A breaker truck slides on two guide rods that stand out from its front beam. Each rod is held in the beam at two places; this part is the front one. Millimetres: x from the centre line, y back from the truck's face, z from the floor.
- Rod: axis at x 175, z 55. Its 15.95 spigot, 4.3 long, ends in a 25 shoulder at y 24.76; an M10 screw with a 24 washer pulls it up from the front.
- Beam: lower flange's top at z 10.28, end plate's inner face at x 220.24.
- The rear seat is 42 behind and must be in line.
- Load: about 11 kN across the rod, up or down, if the crank is forced: 8.4 kN x 70 mm between screw and catch lugs x 0.76 for this rod / 42 mm.
- The left rod mirrors the right, with the same part.
- Indoors; 3,000 a year.

The 11 kN acts across the rod, so I set a plate upright in that plane, where it is pulled and pushed but hardly bent. It is S355, 4.76 mm thick, laser-cut, welded to the beam's lower flange and end plate, and zinc-plated with them. Turned over, it fits the left side.

The foot is 80 mm wide and the outer edge 65 mm high, so two long welds at right angles share the load. The free edge slopes inward toward the top, where less metal is needed.

The spigot bears in the 16 mm seat over 3.8 mm, its length less a chamfer: 11 kN / (16 x 3.8 mm) = 180 MPa. Above it stand 12 mm of metal against an upward push. The plate is 0.5 mm thicker than the spigot is long, so the M10 screw clamps it against the rod's shoulder and doesn't bottom on the spigot.

Welding would pull a finished hole out of line. The laser therefore cuts it at 14 mm only, and the seat is bored to 16 mm after welding, in one setting with the rear one. The model shows it finished.

The model, in FreeCAD:

```python
"""Rod cheek."""

import FreeCAD as App
import Part
from FreeCAD import Vector

T_BEAM = 2.28
T_PLATE = 4.76
TRUCK_HALF = 225
BEAM_Z = (8, 156)
BEAM_HALF = TRUCK_HALF - T_PLATE
GUIDES = [(-175, 55), (175, 55)]
GUIDE_SPIGOT = 16


def make_rod_cheek():
    """A guide rod's front seat, about the rod's axis: x points outward, y up, and z forward along the rod from the plate's middle.

    The two seats, 42 apart, take the couple between screw and catch lugs: 11 kN if the crank is forced.
    """
    (x, z), floor = GUIDES[1], BEAM_Z[0] + T_BEAM
    corners = [(-35, floor - z), (BEAM_HALF - x, floor - z), (BEAM_HALF - x, 20), (-20, 20)]
    points = [Vector(u, v, -T_PLATE / 2) for u, v in corners]
    cheek = Part.Face(Part.makePolygon(points + points[:1])).extrude(Vector(0, 0, T_PLATE))
    rounded = [e for e in cheek.Edges if e.CenterOfMass.isEqual(Vector(-20, 20, 0), 1e-4)]
    cheek = cheek.makeFillet(12, rounded)
    return cheek.cut(Part.makeCylinder(GUIDE_SPIGOT / 2, 2 * T_PLATE, Vector(0, 0, -T_PLATE)))


result = make_rod_cheek()
Part.show(result)
```
